A carrier robot's 2.3 kg battery, 180 mm wide (x), 100 long (y) and 68 high, hangs below the deck in this cradle, pressed against a foam pad squeezed to 2 mm, while the robot rolls over 20 mm sills. Measured from the battery's centre and the deck's underside, a fixed hook 80 mm wide offers a ledge at z = -12 from y = -71.5 to -57.5, and the deck has M4 nuts at x = ±45, y = 61; the battery's plug leaves its rear face at x = 64 to 86 and must stay free. Staff change the battery from below through an opening 192 × 144 mm, and it must not drop on them when the fasteners are out; 300 cradles a year.

The cradle has to hold the pack tight, yet let one person remove it from below. I bend it from 2 mm 5052 sheet as a trough with 101 mm between its walls, 0.5 mm of play at each end of the battery. Its floor lies 70 mm below the deck, which is the battery plus the squeezed pad. Two tongues, 30 mm wide, turn up at the sides to stop the pack sliding across.

The front edge steps out over the hook and ends in an upright toe, 0.2 mm short of the deck. With the two rear screws out, the toe is still trapped between ledge and deck, so the pack stays up until it is pulled back. The rear lip takes the screws.

The trough is 120 mm wide, so its rear wall ends 4 mm before the plug. Windows in the floor and both walls save weight.

The part in CadQuery (millimetres):

```python
"""Cradle. Hangs under z = 0."""

import cadquery as cq

SHEET_T = 2
BEND_R = 2
BEND = SHEET_T + BEND_R
BATTERY, BATTERY_Y, BATTERY_PAD = (180, 100, 68), 116, 2
CRADLE_DEEP = BATTERY[2] + BATTERY_PAD
CRADLE_HALF, CRADLE_LIP, CRADLE_TOE, TOE_PLAY = 60, 15, 18, 0.2  # the rear lip is screwed; the toe fills the room between hook and deck, and holds the pack until it is pulled back
CRADLE_WALL = BATTERY[1] / 2 + 0.5 + SHEET_T
CRADLE_SCREWS = [(x, BATTERY_Y + CRADLE_WALL + CRADLE_LIP - 6.5) for x in (-45, 45)]
HOOK_DROP = 12
CLEAR = {3: 3.4, 4: 4.5, 5: 5.5, 6: 6.6}


def strip(t, *corners, on="XY"):
    """A bent sheet's section, with square bends: one face runs through the corners (u, v), the sheet lies to its left."""
    points = [cq.Vector(*c) for c in corners]
    ways = [(b - a).normalized() for a, b in zip(points, points[1:])]
    near, far = [], []
    for p, a, b in zip(points[1:-1], ways, ways[1:]):
        radii = (BEND_R + t, BEND_R) if a.cross(b).z > 0 else (BEND_R, BEND_R + t)
        centre = p + (b - a) * radii[0]
        for side, r in zip((near, far), radii):
            side.append((centre - b * r, centre + (a - b).normalized() * r, centre + a * r))
    first, last = [p + cq.Vector(-w.y, w.x) * t for p, w in ((points[0], ways[0]), (points[-1], ways[-1]))]

    section = cq.Workplane(on).moveTo(points[0].x, points[0].y)
    for start, crown, end in near:
        section = section.lineTo(start.x, start.y).threePointArc(crown.toTuple()[:2], end.toTuple()[:2])
    section = section.lineTo(points[-1].x, points[-1].y).lineTo(last.x, last.y)
    for start, crown, end in reversed(far):
        section = section.lineTo(end.x, end.y).threePointArc(crown.toTuple()[:2], start.toTuple()[:2])
    return section.lineTo(first.x, first.y).close()


y, z, end = CRADLE_WALL, -CRADLE_DEEP - SHEET_T, BATTERY[0] / 2 + 0.5 + SHEET_T

cradle = strip(SHEET_T, (-y - CRADLE_TOE, -TOE_PLAY), (-y - CRADLE_TOE, -HOOK_DROP), (-y, -HOOK_DROP), (-y, z), (y, z), (y, -SHEET_T),
               (y + CRADLE_LIP, -SHEET_T), on="YZ").extrude(CRADLE_HALF, both=True)
cradle = cradle.union(
    strip(SHEET_T, (-end, z + 22), (-end, z), (end, z), (end, z + 22), on="XZ").extrude(15, both=True)
)

screws = (
    cq.Workplane("XY")
    .pushPoints([(u, v - BATTERY_Y) for u, v in CRADLE_SCREWS])
    .circle(CLEAR[4] / 2)
    .extrude(BEND, both=True)
)
floor_window = (
    cq.Workplane("XY", origin=(0, 0, z))
    .box(84, 60, SHEET_T, centered=(True, True, False))
    .edges("|Z")
    .fillet(10)
)
wall_windows = (
    cq.Workplane("XY", origin=(0, 0, z + 18))
    .box(84, 2 * y, -24 - (z + 18), centered=(True, True, False))
    .edges("|Y")
    .fillet(10)
)
cradle = cradle.cut(screws).cut(floor_window).cut(wall_windows)

result = cradle
```
